Thrusters and a water probe, all round bodies 48 mm across, are mounted on flat faces of an underwater vehicle. One kind of holder must serve every place.

- The body's axis lies 50 mm from the mounting face. The thruster's nozzle is 96 mm across and must clear the face, all but a 12 mm boss on its side, which ends level with the face.
- At some places two M5 screws come through the face in line with the axis, 20 mm apart. At others they lie across it, 24 mm apart. Both pairs are centred on the holder.
- The body must slide and turn for adjustment, then stay put under 43 N along its axis and 1.1 N m about it.
- The thrusters' hard-anodised surface must not be scratched. The probe is stainless steel.
- Fresh water to 100 m. 35 a year.

A slit ring that closes on the body allows both sliding and turning. I mill it from acetal, which doesn't corrode and is softer than the anodised surface.

The bore is 48.06 mm and the ring 60 mm outside and 30 mm long. One M5 screw pulls two ears together across a 5 mm slit. The load at the surface is 43 N along and 1.1 N m / 24 mm = 46 N around, together 63 N. With friction of 0.2 the ring has to press with about 315 N in all, easy for an M5.

The pad is 40 mm wide and ends 50 mm from the axis, so a nozzle's rim clears the face by 2 mm and its boss just meets it. Where the boss lies on the face, the body is turned to its place before the holder is screwed on. It has four M5 threads in a cross, two for each screw pattern. They are 16 mm deep because threads in acetal are weak and creep; the screws need retightening at service.

The part in CadQuery (millimetres):

```python
"""Thruster clamp."""

import math
import cadquery as cq

PITCH = {2: 0.4, 3: 0.5, 4: 0.7, 5: 0.8, 6: 1, 10: 1.5}
CLEARANCE = {2: 2.4, 3: 3.4, 4: 4.5, 5: 5.5, 6: 6.6, 10: 11}
CAN_D = 48
PAD_X = 50
CLAMP_L, CLAMP_D, CLAMP_PAD_W, CLAMP_GAP, CLAMP_EAR, CLAMP_EAR_X, CLAMP_SCREW_X = 30, 60, 40, 5, 10, -44, -36
PAD_ALONG, PAD_ACROSS, PAD_TAP = 10, 12, 16


def clear(mouths, size, depth):
    """Clearance hole for a metric screw."""
    return mouths.hole(CLEARANCE[size], depth)


def tapped(mouths, size, depth, through=False):
    """Tapped hole; a blind one is drilled three pitches deeper."""
    if through:
        return mouths.hole(size, depth)
    step = PITCH[size]
    return mouths.cboreHole(round(size - step, 1), size, depth, depth + 3 * step)


EAR_Y = CLAMP_GAP / 2 + CLAMP_EAR

pad = cq.Workplane("XY").box(PAD_X, CLAMP_PAD_W, CLAMP_L, centered=(False, True, True))
ears = cq.Workplane("XY").box(-CLAMP_EAR_X, 2 * EAR_Y, CLAMP_L).translate((CLAMP_EAR_X / 2, 0, 0))
bore = cq.Workplane("XY").circle(CAN_D / 2 + 0.03).extrude(CLAMP_L, both=True)
gap = cq.Workplane("XY").box(-CLAMP_EAR_X, CLAMP_GAP, 2 * CLAMP_L).translate((CLAMP_EAR_X / 2, 0, 0))

clamp = (
    cq.Workplane("XY")
    .circle(CLAMP_D / 2)
    .extrude(CLAMP_L / 2, both=True)
    .union(pad)
    .union(ears)
    .edges("|Z")
    .filter(lambda e: math.isclose(math.hypot(e.Center().x, e.Center().y), CLAMP_D / 2, abs_tol=0.01))
    .fillet(6)
    .cut(bore)
    .cut(gap)
)

pad_mouths = clamp.copyWorkplane(cq.Workplane("YZ", origin=(PAD_X, 0, 0))).pushPoints(
    [(0, PAD_ALONG), (0, -PAD_ALONG), (PAD_ACROSS, 0), (-PAD_ACROSS, 0)]
)
clamp = tapped(pad_mouths, 5, PAD_TAP)
clamp = clear(clamp.copyWorkplane(cq.Workplane("ZX", origin=(CLAMP_SCREW_X, EAR_Y, 0))), 5, CLAMP_EAR)
clamp = tapped(clamp.copyWorkplane(cq.Workplane("XZ", origin=(CLAMP_SCREW_X, -EAR_Y, 0))), 5, CLAMP_EAR, through=True)

result = clamp
```
